This piece joins a toy robot's head to its torso, lets a child turn the head 45° each way, and carries the lamp board inside the helmet, 100,000 times a year. Measured up the neck's axis from the torso's top, it turns in a 16.2 mm hole through the 2.2 mm torso wall, where a rubber pad bears on it from the front, and passes a collar of 23.6 mm bore that is 6.2 mm high; the helmet's floor, from 6.5 to 8.7 mm, has a 16.3 mm square hole, and a screw sleeve, 8.2 mm thick where it passes the axis, crosses the helmet fore and aft at 23 mm. The lamp board's back lies 7.6 mm ahead of the axis with screws at 55.2 and 66.8 mm, two 0.8 mm wires come up from the torso, stop ribs stand under the torso wall 12.5 mm to each side ahead of the axis, and the head sees 90 N of pull, a 1 N m twist and 20 N at its crown, 94 mm up.

Both shells close round this post, so it needs no fasteners of its own: pairs of 23 mm flanges grip the torso's wall and the helmet's floor, and a pull runs from flange to flange. Between them it is a 16 mm journal in the torso and a 16 mm square in the helmet. One ABS moulding does all of this.

A 6 mm wide lug on the lowest flange reaches out to 14.5 mm and meets the stop ribs after 45°, before the wires twist off. There its corner has a lever of only 8.1 mm, so 1 N m puts 123 N on it, or about 13 MPa over its 6 × 1.6 mm root.

The wires lie in a trough 9.5 mm wide and open to the back, so they are laid in with their plugs on, not threaded. Above the helmet's floor the post thins to a plate 15 mm wide and 2.2 mm thick, with two 5 mm posts for the lamp board and a hole round the helmet's screw sleeve.

CAD program (FreeCAD, mm):

```python
"""Neck post. Turns in the torso between two flanges; its square end is keyed in the helmet and carries the lamp board.

Y runs up the neck's axis, with the torso's top at y = 256; Z looks forward from the axis.
"""

import math
import FreeCAD as App
import Part
from FreeCAD import Vector


WALL = 2.2
DRAFT = 1
FINE_DRAFT = 0.6
NOTCH_DRAFT = 3  # of the square's flanks, as in the helmet's hole
PILOT_D = 1.9
POST_D = 5
TUBE_D = 7.8
TORSO_TOP = 256
HELMET_BOTTOM = 262.5
HELMET_SCREWS = [(0, 337, 9), (0, 279, 16)]
NECK_D, NECK_BORE, NECK_FLANGE_D, NECK_FLANGE_T, NECK_KEY = 16, 9.5, 23, 2, 16
NECK_LUG_R = 14.5
NECK_LUG_W = 6
CARRIER_W, CARRIER_TOP = 15, 326.5
LAMP_SCREWS = [(0, 311.2), (0, 322.8)]
LAMP_LEVEL = 7.6


def tan(degrees):
    return math.tan(math.radians(degrees))


def rect(x0, x1, y0, y1, z):
    return Part.makePolygon([Vector(x0, y0, z), Vector(x1, y0, z), Vector(x1, y1, z), Vector(x0, y1, z), Vector(x0, y0, z)])


def block(x0, x1, y0, y1, z0, z1, draft=FINE_DRAFT):
    """A rectangle, true to size at z0, raised to z1. It narrows on the way."""
    inset = abs(z1 - z0) * tan(draft)
    return Part.makeLoft([rect(x0, x1, y0, y1, z0), rect(x0 + inset, x1 - inset, y0 + inset, y1 - inset, z1)], True, True)


def pin(at, d, z0, z1, draft=0):
    """A round pin of diameter d at z0, up or down to z1. It narrows on the way, or widens if draft is negative."""
    base, way = Vector(at[0], at[1], z0), Vector(0, 0, math.copysign(1, z1 - z0))
    high = abs(z1 - z0)
    if draft:
        return Part.makeCone(d / 2, d / 2 - high * tan(draft), high, base, way)
    return Part.makeCylinder(d / 2, high, base, way)


def turned(points):
    """A profile of corners (x, y), revolved about the neck's axis."""
    corners = [Vector(x, y, 0) for x, y in points]
    face = Part.Face(Part.makePolygon(corners + corners[:1]))
    return face.revolve(Vector(0, 0, 0), Vector(0, 1, 0), 360)


def neck_channel():
    """The way of the lamp's wires, open to the back: a trough up to the top flange."""
    top, r = HELMET_BOTTOM + WALL + 0.4, NECK_BORE / 2
    channel = block(-r, r, TORSO_TOP - 8, top + 0.4, -14, r, FINE_DRAFT)
    edges = [e for e in channel.Edges if e.CenterOfMass.z > r - 0.01 and abs(e.CenterOfMass.x) > 1]
    channel = channel.makeFillet(r - 1, edges)
    return channel.fuse(block(-3, 3, top, top + NECK_FLANGE_T + 1, -14, -WALL, FINE_DRAFT)).removeSplitter()


r, flange, t = NECK_D / 2, NECK_FLANGE_D / 2, NECK_FLANGE_T
under, over, head = TORSO_TOP - WALL - 0.3, TORSO_TOP + 0.02, HELMET_BOTTOM - 0.05
top, key = HELMET_BOTTOM + WALL + 0.4, NECK_KEY / 2

steps = [(0, under - t - 0.3), (flange, under - t + 0.2), (flange, under - 0.1), (r, under), (r, over), (flange, over + 0.1), (flange, over + t), (r, over + t + 0.1),
         (r, head - t - 0.1), (flange, head - t), (flange, head - 0.3), (key, head - 0.1), (0, head)]
post = turned(steps)
post = post.fuse(turned([(0, top - 0.4), (flange, top + 0.1), (flange, top + t - 0.15), (0, top + t + 0.35)]))

for way in (1, -1):
    post = post.fuse(block(-key, key, head - 1, top + 1, 0, way * key, NOTCH_DRAFT)).removeSplitter()
    post = post.fuse(block(-CARRIER_W / 2, CARRIER_W / 2, top + t - 0.5, CARRIER_TOP, 0, way * WALL / 2, DRAFT)).removeSplitter()
post = post.fuse(block(-NECK_LUG_W / 2, NECK_LUG_W / 2, under - t + 0.25, under - 0.15, flange - 1, NECK_LUG_R)).removeSplitter()
post = post.cut(neck_channel())
post = post.cut(pin(HELMET_SCREWS[1], TUBE_D + 0.7, -2, 2))
for at in LAMP_SCREWS:
    post = post.fuse(pin(at, POST_D, LAMP_LEVEL, WALL / 2, -FINE_DRAFT))
for at in LAMP_SCREWS:
    post = post.cut(pin(at, PILOT_D, LAMP_LEVEL, WALL / 4, FINE_DRAFT))

result = post.removeSplitter()
Part.show(result)
```
